- Front end of a 400 W servo motor: bolts to the machine, holds the front bearing, carries the stator core. z runs inward from the mounting face.
- Machine: 60 mm square face, pilot 50 h7 × 3 mm, four M5 screws on a 70 mm circle at 45°, heads reached from behind.
- Bearing: 35 × 11 mm, z = 2 to 13. A 31 mm mandrel nose enters behind it.
- Retaining plate: 44 mm across, rear face at z = 2, pressing on the bearing alone; three M3 screws on a 41 mm circle at 30°, 150°, 270°.
- Core: 56 mm across, front face at z = 21; five M3 rods on a 56 mm circle at 60°, 120°, 150°, 240°, 300°, ending at z = 7.
- Coil heads: 52.4 mm across, forward to z = 15.
- Resin body moulded on behind z = 19, 59.8 mm square; it must not turn.
- Bearing load 340 N across, or 143 N along, toward the plate.
- 20,000 a year.

At 20,000 a year this shape is a die casting, in A380, with 0.5 mm left on the turned front faces. Mounting face, pilot, plate recess and bearing seat are turned in one chucking, so the shaft runs true to the machine. The bearing stops on a shoulder with a 31 mm bore for the mandrel. The plate's recess ends at z = 2.2, 0.2 mm beyond the plate, so the plate clamps only the bearing.

The flange is 7 mm thick. Behind it the corners are cut away for the M5 heads. Five bosses rise to z = 23, and a 56.04 mm bore in them, cut last and true to the pilot, seats and centres the core. Below each, the bracket is tapped M3.

A cored pocket round the bearing hub makes room for the coil heads and keeps the walls even. Three more cored holes near the corners open into it, and the resin that fills them keys the body against turning.

The model, in build123d:

```python
"""Front bracket."""

from functools import cache
from math import cos, radians, sin, tan
from build123d import *

FLANGE, FLANGE_T, FLANGE_R = 60, 7, 2.5
PILOT_D, PILOT_H = 50, 3
MOUNT_PCD, MOUNT_D = 70, 5.8  # for M5
PILOT_FIT = PILOT_D - 0.012
HALF = 29.9
NOTCH_X, NOTCH_Y, NOTCH_SLOPE, NOTCH_R = 19, 16.8, 26, 4
EDGE_R = 0.8
M3 = 3
M3_CORE = 2.5
M3_CLEAR = 3.4
POINT = 118
LEAD_IN, EDGE_BREAK = 0.4, 0.3
STOCK = 0.5  # on the machined faces of the die castings
CORE_DRAFT = 3
CAST_R = 0.6  # in the inside corners of the die castings
FRONT_BEARING = (15, 35, 11, 21.4)  # 6202, located; 245 N on the shaft put 340 N on it: 31,000 h at 6000 rpm
FRONT_BEARING_Z = 2
H7 = 0.015
BRACKET_L, BRACKET_DRAFT = 19, 1.1
PLATE_D = 44
PLATE_BACK = FRONT_BEARING_Z
PLATE_GAP, PLATE_PILOT_D = 0.25, PLATE_D + 0.1  # behind the gap at its mouth the recess centres the plate
RECESS_Z = PLATE_BACK + 0.2  # the plate bears on the bearing's outer ring alone, whatever that ring's width
PLATE_PCD = 41
PLATE_SCREW_AT = 30
PLATE_SEAT_D = 6.4
FRONT_HUB_D, FRONT_HUB_END, FRONT_SHOULDER_D = 40, 14.5, 31  # the shoulder's bore takes the nose of the moulding mandrel
FRONT_WEB_END, FRONT_POCKET_D, FRONT_BORE_D, FRONT_BORE_Z, FRONT_RIB = 4.5, 50, 52.7, 13.5, 2.5
EAR_CORE_R, EAR_CORE_ANGLES, EAR_CORE_D = 29, (28, 208, 332), 4.4
PLATE_TAP, PLATE_DRILL = 7.5, 8.5
CORE_D = 56
CORE_Z = 21
CORE_PILOT_D, CORE_PILOT_H, CORE_BOSS_D = CORE_D + 0.04, 2, 7  # five bosses of the front bracket seat and centre the core
TIE_ANGLES = (60, 120, 240, 300)
TIE_TAP = 7.5
TIE_DRILL = 9
EARTH_ANGLE = 150


def polar(r, angle):
    return (r * cos(radians(angle)), r * sin(radians(angle)))


TIES = [polar(CORE_D / 2, a) for a in TIE_ANGLES]
EARTH = polar(CORE_D / 2, EARTH_ANGLE)
RODS = [*TIES, EARTH]
PLATE_SCREW_ANGLES = [PLATE_SCREW_AT + 120 * k for k in range(3)]
PLATE_SCREWS = [polar(PLATE_PCD / 2, a) for a in PLATE_SCREW_ANGLES]
MOUNTS = [polar(MOUNT_PCD / 2, 45 + 90 * k) for k in range(4)]
UP = (Align.CENTER, Align.CENTER, Align.MIN)


def level(z):
    return Plane.XY.offset(z)


def notch_floor(x, grow=0):
    """Height of the notch's sloping floor at x."""
    return NOTCH_Y + (HALF - x) * tan(radians(NOTCH_SLOPE)) + grow / cos(radians(NOTCH_SLOPE))


def turned(*points, rounded=()):
    """A solid of revolution about z, from its (radius, z) profile; the corners listed in rounded get a casting's radius."""
    with BuildPart() as p:
        with BuildSketch(Plane.XZ) as s:
            with BuildLine():
                Polyline(*points, close=True)
            make_face()
            if rounded:
                fillet([s.vertices().sort_by_distance(points[k])[0] for k in rounded], CAST_R)
        revolve(axis=Axis.Z)
    return p.part


def tapped_hole(d, core, tap, drill):
    """A blind tapped hole that runs from z = 0 toward -z."""
    return turned((0, 0), (d / 2, 0), (d / 2, -tap), (core / 2, -tap), (core / 2, -drill), (0, -drill - core / 2 / tan(radians(POINT / 2))))


def slope(length, angle):
    return length * tan(radians(angle))


CORE_BOSS_END = CORE_Z + CORE_PILOT_H


@cache
def front_pocket():
    """The cored room round the bearing's hub, which widens for the coil heads; three ribbed bosses take the plate's screws."""
    bore, wall, hub, step = FRONT_BORE_D / 2, FRONT_POCKET_D / 2, FRONT_HUB_D / 2, FRONT_BORE_Z
    with BuildPart() as p:
        add(turned((0, CORE_BOSS_END), (bore + slope(CORE_BOSS_END - step, CORE_DRAFT), CORE_BOSS_END), (bore, step), (wall, step), (wall - slope(step - FRONT_WEB_END, CORE_DRAFT), FRONT_WEB_END),
                   (hub + slope(FRONT_HUB_END - FRONT_WEB_END, CORE_DRAFT), FRONT_WEB_END), (hub, FRONT_HUB_END), (0, FRONT_HUB_END), rounded=(2, 4, 5)))
        with BuildSketch(level(FRONT_WEB_END)):
            with PolarLocations(PLATE_PCD / 2, 3, PLATE_SCREW_AT):
                Circle(PLATE_SEAT_D / 2)
                Rectangle(2 * (bore - PLATE_PCD / 2), FRONT_RIB)
        extrude(amount=step - FRONT_WEB_END - 1, taper=CORE_DRAFT, mode=Mode.SUBTRACT)
        for angle in EAR_CORE_ANGLES:  # three pins core the corners out, and key the resin; their mouths open into the room
            with BuildSketch(level(BRACKET_L)):
                with PolarLocations(EAR_CORE_R, 1, angle):
                    Circle(EAR_CORE_D / 2)
            extrude(amount=FRONT_WEB_END - BRACKET_L, taper=CORE_DRAFT)
            with BuildSketch(level(BRACKET_L)):
                with PolarLocations(bore, 1, angle):
                    Rectangle(2 * (EAR_CORE_R - bore), EAR_CORE_D - 1)
            extrude(amount=step - BRACKET_L - 0.5, taper=CORE_DRAFT)
    return p.part


@cache
def front_casting():
    """The front bracket as it leaves the die, parted at the mounting face."""
    front, back = -STOCK, BRACKET_L
    with BuildPart() as notch:
        with BuildSketch(level(back + 1)) as s:
            inset = -slope(back + 1, BRACKET_DRAFT)
            wall, far = NOTCH_X + inset, FLANGE
            Polygon((wall, notch_floor(wall, inset)), (far, notch_floor(far, inset)), (far, far), (wall, far), align=None)
            fillet([v for v in s.vertices() if v.X < HALF and v.Y < HALF], NOTCH_R - inset)
        extrude(amount=FLANGE_T - back - 1, taper=BRACKET_DRAFT)
        fillet(notch.faces().sort_by(Axis.Z)[0].edges(), EDGE_R)
        mirror(about=Plane.XZ)
        mirror(about=Plane.YZ)
    with BuildPart() as p:
        with BuildSketch(level(front)):
            RectangleRounded(FLANGE, FLANGE, FLANGE_R)
        extrude(amount=back - front, taper=BRACKET_DRAFT)
        add(notch.part, mode=Mode.SUBTRACT)
        with Locations(*[(x, y, back) for x, y in RODS]):
            Cone(CORE_BOSS_D / 2 + slope(CORE_BOSS_END - back, CORE_DRAFT), CORE_BOSS_D / 2, CORE_BOSS_END - back, align=UP)
        add(front_pocket(), mode=Mode.SUBTRACT)
        pilot = PILOT_D / 2 + STOCK
        add(turned((0, -PILOT_H - STOCK), (pilot - 0.1, -PILOT_H - STOCK), (pilot + 0.1, front), (pilot + 1, front), (0, STOCK), rounded=(2,)))
        recess, seat = PLATE_PILOT_D / 2 - STOCK, FRONT_BEARING[1] / 2 - STOCK
        shoulder, bore = FRONT_BEARING_Z + FRONT_BEARING[2] - STOCK, FRONT_SHOULDER_D / 2 - STOCK
        draft = slope((shoulder - RECESS_Z + STOCK) / 2, CORE_DRAFT)
        add(turned((0, -PILOT_H - STOCK), (recess + 0.2, -PILOT_H - STOCK), (recess - 0.2, RECESS_Z - STOCK), (seat + draft, RECESS_Z - STOCK),
                   (seat - draft, shoulder), (bore + 0.1, shoulder), (bore - 0.1, FRONT_HUB_END), (0, FRONT_HUB_END), rounded=(2, 4)), mode=Mode.SUBTRACT)
        with Locations(*[(x, y, front) for x, y in MOUNTS]):
            Cone(MOUNT_D / 2 - 0.7, MOUNT_D / 2 - 0.25, FLANGE_T - front, align=UP, mode=Mode.SUBTRACT)
    return p.part


def bearing_bore():
    """Plate recess, bearing seat and shoulder as (radius, z), from the front."""
    mouth, recess, seat, c = PLATE_D / 2 + PLATE_GAP, PLATE_PILOT_D / 2, (FRONT_BEARING[1] + H7) / 2, LEAD_IN
    shoulder = FRONT_BEARING_Z + FRONT_BEARING[2]
    return [(mouth, -PILOT_H), (mouth, -c), (recess, 0), (recess, RECESS_Z), (seat + c, RECESS_Z), (seat, RECESS_Z + c), (seat, shoulder),
            (FRONT_SHOULDER_D / 2, shoulder), (FRONT_SHOULDER_D / 2, FRONT_HUB_END + 1)]


def core_bore():
    """The core's pilot and seat as (radius, z), from the rear."""
    pilot, c = CORE_PILOT_D / 2, LEAD_IN
    return [(pilot + c, CORE_BOSS_END), (pilot, CORE_BOSS_END - c), (pilot, CORE_Z), (FRONT_BORE_D / 2, CORE_Z)]


c, far = LEAD_IN, FLANGE
with BuildPart() as p:
    add(front_casting())
    # mounting face, pilot, plate recess and bearing seat, in one chucking
    add(turned((0, -PILOT_H - 1), (far, -PILOT_H - 1), (far, 0), (PILOT_FIT / 2, 0), (PILOT_FIT / 2, c - PILOT_H), (PILOT_FIT / 2 - c, -PILOT_H), *bearing_bore(),
               (0, FRONT_HUB_END + 1)), mode=Mode.SUBTRACT)
    add(turned(*core_bore(), (FRONT_BORE_D / 2, CORE_BOSS_END)), mode=Mode.SUBTRACT)
    with Locations(*MOUNTS):
        Cylinder(MOUNT_D / 2, FLANGE_T + 1, align=UP, mode=Mode.SUBTRACT)
    face = p.faces().filter_by(Plane.XY).filter_by_position(Axis.Z, -0.01, 0.01)[0]
    chamfer([e for e in face.edges() if (e @ 0).length > PILOT_D / 2 + 1], EDGE_BREAK)
    with Locations(*[(x, y, -PILOT_H) for x, y in PLATE_SCREWS]):
        Cylinder(PLATE_SEAT_D / 2, PILOT_H + RECESS_Z, align=UP, mode=Mode.SUBTRACT)
    with Locations(*[Location((x, y, RECESS_Z), (180, 0, 0)) for x, y in PLATE_SCREWS]):
        add(tapped_hole(M3, M3_CORE, PLATE_TAP, PLATE_DRILL), mode=Mode.SUBTRACT)
    with Locations(*[(x, y, FRONT_BORE_Z) for x, y in RODS]):
        Cylinder(M3_CLEAR / 2, CORE_BOSS_END - FRONT_BORE_Z, align=UP, mode=Mode.SUBTRACT)
        add(tapped_hole(M3, M3_CORE, TIE_TAP, TIE_DRILL), mode=Mode.SUBTRACT)

result = p.part
```
